A spotlight's beam is trimmed above and below by two wide flaps; this is the flap, 4,000 a year.

It swings on a straight steel rod, 5.1 mm across with its coat. Take the rod as the x axis and y outward along the flap. The neighbouring rods run at x ±135. Two spring clips, 16 mm wide, sit on the rod at x ±78. Each grips the flap between its legs, with the flap's outer face 2.56 mm from the rod's axis. An M4 screw passes through each clip and the flap at y 12 and needs a thread in the flap.

Friction in the clips must hold the flap at any angle, so keep its weight moment under 0.2 N m. It should shade a strip wider than the 270 mm frame, stay stiff when pushed at the tip, and look dark. Hands touch it often, and it gets warm.

The weight moment decides the material. In 1.21 mm aluminium 5052 the leaf weighs about 180 g with its centre some 98 mm from the rod's axis, which gives 0.17 N m. Steel of the same thickness would give about 0.5 N m.

The outline is laser-cut. The root is 250 mm wide, 7 mm clear of each neighbouring rod, and starts 5 mm from the rod's axis. From there the leaf widens to 272 mm at the kink and 362 mm at the tip, so it shades well beyond the frame.

A 20° kink toward the beam, 34 mm out, stiffens the thin sheet across its width. It is one stroke on the press brake, with a 2 mm inside radius, and lies well clear of the clips.

An M4 thread cut in 1.21 mm would have less than two turns. The leaf therefore has two 5.4 mm drilled holes for self-clinching nuts, kept free of powder coat. The free corners are rounded, 8 mm at the root and 12 mm at the tip, for the hands.

The model, in OpenSCAD:

```openscad
// Broad leaf. A narrow flange at the hinge, then the blade, kinked toward the beam.

$fn = 96;
eps = 0.01;

ROD_D = 5;

LEAF_T = 1.21;
LEAF_ROOT = 5;
LEAF_ROOT_W = 250;
LEAF_CORNER = 8;

BROAD_FLANGE = 34;
BROAD_W = 272;
BROAD_L = 150;
BROAD_TIP_W = 362;
BROAD_KINK = 20;
BROAD_BEND = 2;
BROAD_CORNER = 12;

CLIP_X = 78;
CLIP_SCREW = 12;
POWDER_T = 0.06;
CLIP_R = ROD_D / 2 + POWDER_T;
LEAF_HOLES = [[-CLIP_X, CLIP_SCREW], [CLIP_X, CLIP_SCREW]];
CLINCH_HOLE = 5.4;

under = CLIP_R - LEAF_T;

// A whole outline from its +x half.
function mirrored(half) =
    concat(half, [for (i = [len(half) - 1 : -1 : 0]) [-half[i][0], half[i][1]]]);

// A flat plate with sharp corners at the fold and round ones at its free end.
module plate(fold, end, corner) {
    linear_extrude(LEAF_T)
        hull() {
            offset(r = corner) offset(delta = -corner)
                polygon(mirrored([fold, end]));
            polygon(concat(mirrored([fold]), [[0, end[1]]]));
        }
}

module blade() {
    translate([0, BROAD_FLANGE, under - BROAD_BEND])
        rotate([-BROAD_KINK, 0, 0])
            translate([0, -BROAD_FLANGE, BROAD_BEND])
                plate([BROAD_W / 2, BROAD_FLANGE - eps],
                      [BROAD_TIP_W / 2, BROAD_FLANGE + BROAD_L],
                      BROAD_CORNER);
}

module kink() {
    translate([0, BROAD_FLANGE, under - BROAD_BEND])
        rotate([0, -90, 0])
            rotate_extrude(angle = BROAD_KINK)
                translate([BROAD_BEND, -BROAD_W / 2])
                    square([LEAF_T, BROAD_W]);
}

module flange() {
    difference() {
        translate([0, 0, under])
            plate([BROAD_W / 2, BROAD_FLANGE + eps],
                  [LEAF_ROOT_W / 2, LEAF_ROOT],
                  LEAF_CORNER);
        for (p = LEAF_HOLES)
            translate([p[0], p[1], under - eps])
                cylinder(d = CLINCH_HOLE, h = LEAF_T + 2 * eps);
    }
}

module leaf() {
    union() {
        flange();
        kink();
        blade();
    }
}

leaf();
```
